A sauce pump's cylinder hangs under a 0.7 mm steel lid, through a 33.5 mm hole with three 4.4 mm notches at 16.5 mm radius and 75°, 105° and 270°, and must not turn while a collar (bore 33.2 mm, thread crest 31.7 mm, pitch 3 mm, right-hand, foot 4.2 mm above the lid's underside) is screwed on. Between lid and collar lies a 3.5 mm washer with a 33.5 mm hole and pockets 1.7 mm deep over the notches. Inside the collar, a 27.9 mm sleeve reaches down to 7.3 mm above the lid's underside, and a 22.6 mm stem guide to 2.7 mm below it. Below that underside, a seal with 24.5 mm free lips travels from 9 to 95.5 mm and must sweep at least 30 ml, a 21.4 mm skirt reaches 131.7 mm (134.1 mm when locked down for shipping), a 20.8 mm spring cage with a 14 mm opening stands at 160 mm under 36 N, a 10 mm inlet ball rests with its centre at 160.4 mm, and a tube of 10 mm bore and 12 mm outside starts at 166 mm. It sees 2 bar, a 100 N pull and sauce at 70 °C; 50,000 a year.

One polypropylene moulding, with nothing cut afterwards, forms the cylinder, both connections and the inlet seat.

The long core needs draft, so the bore narrows by 0.5° a side, from 24 mm at the top to 21.3 mm at the spring's ledge. It still clears the skirt by 0.2 mm a side at the end of the stroke and when locked down, and sweeps about 36 ml. The wall is 1.6 mm: 0.2 × 12 / 1.6 = 1.5 MPa at 2 bar.

A 44 mm flange bears under the lid, and three keys in its notches hold the barrel while the collar turns. The mouth funnels from 28.2 to 24 mm to lead the seal in. Two drains, 4 x 2.5 mm, just above the resting seal let air in and return leaked sauce to the jar.

The ball sits on an 82° cone over a 7 mm hole. Below it, a 10.2 mm spigot with a small barb grips the tube.

The part in FreeCAD (millimetres):

```python
"""Barrel. The cylinder, which hangs under the lid"""

import FreeCAD as App
import Part
from FreeCAD import Vector
from math import cos, radians, sin, tan


def slope(length, angle):
    return length * tan(radians(angle))


DRAFT, CORE_DRAFT, LEAST_DRAFT, ROOT_R = 1, 0.6, 0.5, 0.5
ENTRY = 1  # length of a lead-in
FLANGE_Z = 172
LID_H = 15.4
LIP_GAP = 0.6
LID_T = 0.7
KEY_ANGLES = (75, 105, 270)
KEY_D = 4
KEY_H = 2
HUB_H = 3.5
FLANK = 30
CREST = 0.7
THREAD_PLAY = 0.4
THREAD_D = 32.8
THREAD_PITCH = 3
THREAD_DEPTH = 0.75
THREAD_START = 1.5
BARREL_TURNS = 2.5
BORE = 24
BARREL_WALL, BARREL_DEPTH = 1.6, 160
MOUTH_D, MOUTH_H, FUNNEL_TOP, FUNNEL_FOOT, DRAIN_W = 28.2, 16, 2, -4.5, 4
LEDGE_D, LEDGE_T, PILOT_D = 44, 2, 33  # flange under the lid
SEAT_D = 7
SEAT_ANGLE = 82
SEAT_LAND = 1
CAGE_BORE = 14
SPIGOT_D, SPIGOT_L, SPIGOT_DROP, SPIGOT_GRIP = 10, 8, 6, 0.2
BARB_H, BARB_BACK, BARB_AT = 0.24, 0.4, 6
TUBE_D = 12
LID_Z = FLANGE_Z + LIP_GAP + LID_H
BARREL_Z = LID_Z - LID_T
COLLAR_Z = LID_Z + HUB_H
CAGE_Z = BARREL_Z - BARREL_DEPTH
BARREL_L = BARREL_DEPTH + SPIGOT_DROP + SPIGOT_L
FOOT_BORE = BORE - 2 * slope(BARREL_DEPTH + FUNNEL_FOOT, LEAST_DRAFT)
SEAT_RISE = 90 - SEAT_ANGLE / 2
INLET_SEAT_Z = CAGE_Z - slope((CAGE_BORE - SEAT_D) / 2, SEAT_RISE)


def turned(*points):
    """The solid that an outline of (radius, height) sweeps about Z."""
    # the outline lies on +Y, so that the seam of the wall falls in a drain
    outline = [Vector(0, radius, height) for radius, height in points]
    face = Part.Face(Part.makePolygon(outline + outline[:1]))
    return face.revolve(Vector(0, 0, 0), Vector(0, 0, 1), 360)


def thread(crest_d, root_d, pitch, start, turns):
    """A right-hand ridge that starts on +X at height start; it points inward if crest_d < root_d."""
    foot = root_d / 2 + (root_d - crest_d) / 6
    depth = abs(crest_d / 2 - foot)
    low, high = start - CREST / 2, start + CREST / 2
    path = Part.makeHelix(pitch, pitch * turns, root_d / 2)
    path.translate(Vector(0, 0, start))
    corners = [Vector(foot, 0, low - slope(depth, FLANK)), Vector(crest_d / 2, 0, low),
               Vector(crest_d / 2, 0, high), Vector(foot, 0, high + slope(depth, FLANK))]
    profile = Part.makePolygon(corners + corners[:1])
    return Part.Wire(path).makePipeShell([profile], True, True)


def flank_to_flank(depth, play, flank):
    """How far apart two ridges lie along the axis when their flanks bear."""
    return CREST + slope(depth - play / 2, flank)


def key_places():
    return [Vector(PILOT_D / 2 * cos(radians(angle)), PILOT_D / 2 * sin(radians(angle)), 0) for angle in KEY_ANGLES]


def barrel_bore():
    """From the mouth down: the funnel that leads the seal in, the bore, the spring's ledge and the inlet seat."""
    seat = INLET_SEAT_Z - BARREL_Z
    return turned((0, MOUTH_H), (MOUTH_D / 2 + slope(MOUTH_H - FUNNEL_TOP, CORE_DRAFT), MOUTH_H), (MOUTH_D / 2, FUNNEL_TOP),
                  (BORE / 2, FUNNEL_FOOT), (FOOT_BORE / 2, -BARREL_DEPTH), (CAGE_BORE / 2, -BARREL_DEPTH),
                  (SEAT_D / 2, seat), (0, seat))


def barrel_inlet():
    seat = INLET_SEAT_Z - BARREL_Z
    return turned((0, seat), (SEAT_D / 2, seat), (SEAT_D / 2 + slope(seat + BARREL_L, DRAFT), -BARREL_L), (0, -BARREL_L))


root, spigot = THREAD_D / 2 - THREAD_DEPTH, (SPIGOT_D + SPIGOT_GRIP) / 2
seat, floor, shoulder = INLET_SEAT_Z - BARREL_Z, -BARREL_DEPTH - BARREL_WALL, SPIGOT_L - BARREL_L
barb = shoulder - BARB_AT

# spigot, cylinder and flange
barrel = turned((0, -BARREL_L), (spigot - ENTRY / 3, -BARREL_L),
                (spigot + BARB_H, barb), (spigot, barb + BARB_BACK), (spigot, shoulder),
                (TUBE_D / 2, shoulder), (TUBE_D / 2, seat - SEAT_LAND), (CAGE_BORE / 2 + SEAT_LAND, floor),
                (FOOT_BORE / 2 + BARREL_WALL, floor), (BORE / 2 + BARREL_WALL, FUNNEL_FOOT), (MOUTH_D / 2 + ROOT_R, -LEDGE_T),
                (LEDGE_D / 2, -LEDGE_T), (LEDGE_D / 2, 0), (PILOT_D / 2, 0), (PILOT_D / 2, HUB_H),
                (0, HUB_H))
neck = Part.makeCylinder(root, MOUTH_H)
keys = [Part.makeCylinder(KEY_D / 2, KEY_H, place) for place in key_places()]
barrel = barrel.multiFuse([neck] + keys).cut(barrel_bore()).cut(barrel_inlet())

# two drains under the flange, above the seal: air, and sauce that has passed the piston, go back to the jar
drains = Part.makeBox(DRAIN_W, PILOT_D, -FUNNEL_FOOT - LEDGE_T,
                      Vector(-DRAIN_W / 2, -PILOT_D / 2, FUNNEL_FOOT))
barrel = barrel.cut(drains).removeSplitter()

# thread on the neck
start = COLLAR_Z - BARREL_Z + THREAD_START + flank_to_flank(THREAD_DEPTH, THREAD_PLAY, FLANK)
result = barrel.fuse(thread(THREAD_D, 2 * root, THREAD_PITCH, start, BARREL_TURNS))
Part.show(result)
```
